We need a wearing surface in the turning joint of a hand rivet gun, between the frame and the head. A disc spring, 28 mm across, presses on it with 740 N. The spring's inner rim, 14.2 mm across, slides on it whenever the user turns the head.

Datum is the joint's axis. A sleeve 13.85 mm in diameter passes through. The frame's joint face is soft die-cast aluminium, 47 mm long and 28 mm wide, centred on the axis. It has a 4.2 mm hole, 17 mm from the axis along its length, to stop your piece from turning. The gap between frame and head is 2.2 mm, of which the spring takes 1.2 mm.

Expect grit and damp, and little grease. 50,000 a year.

The gap leaves 1 mm, so this is a flat stamping of C45 steel, 45 x 26 mm with 3 mm corners, which stays inside the joint face. It is hardened to about 42 HRC, because the spring's rim would dig into anything soft, and blackened.

The hole is 14.2 mm, which clears the sleeve. To stop rotation I half-shear a 4 mm peg, 0.6 mm high, out of the plate itself: no second piece, and it comes from the same die. At friction 0.15 the spring drags with 740 x 0.15 x 7.1 = 0.8 N m, only 46 N at the peg. The dimple left behind the peg starts 15 mm from the axis, outside the spring's 14 mm radius, so the spring never runs over it. From the peg to the plate's end there are 3.5 mm of metal.

The part in CadQuery (millimetres):

```python
"""Wear plate."""

import cadquery as cq

PLATE_T, PLATE_L, PLATE_W = 1, 45, 26
PEG_AT, PEG_D, PEG_H = 17, 4, 0.6
SLEEVE_D = 14

plate = (
    cq.Workplane("XY")
    .box(PLATE_L, PLATE_W, PLATE_T, centered=(True, True, False))
    .edges("|Z")
    .fillet(3)
    .cut(cq.Workplane("XY").circle(SLEEVE_D / 2 + 0.1).extrude(PLATE_T))
)

# half-sheared peg, keyed in the frame
peg = cq.Workplane("XY").center(PEG_AT, 0).circle(PEG_D / 2).extrude(PEG_H)
plate = plate.union(peg.translate((0, 0, PLATE_T))).cut(peg)

result = plate
```
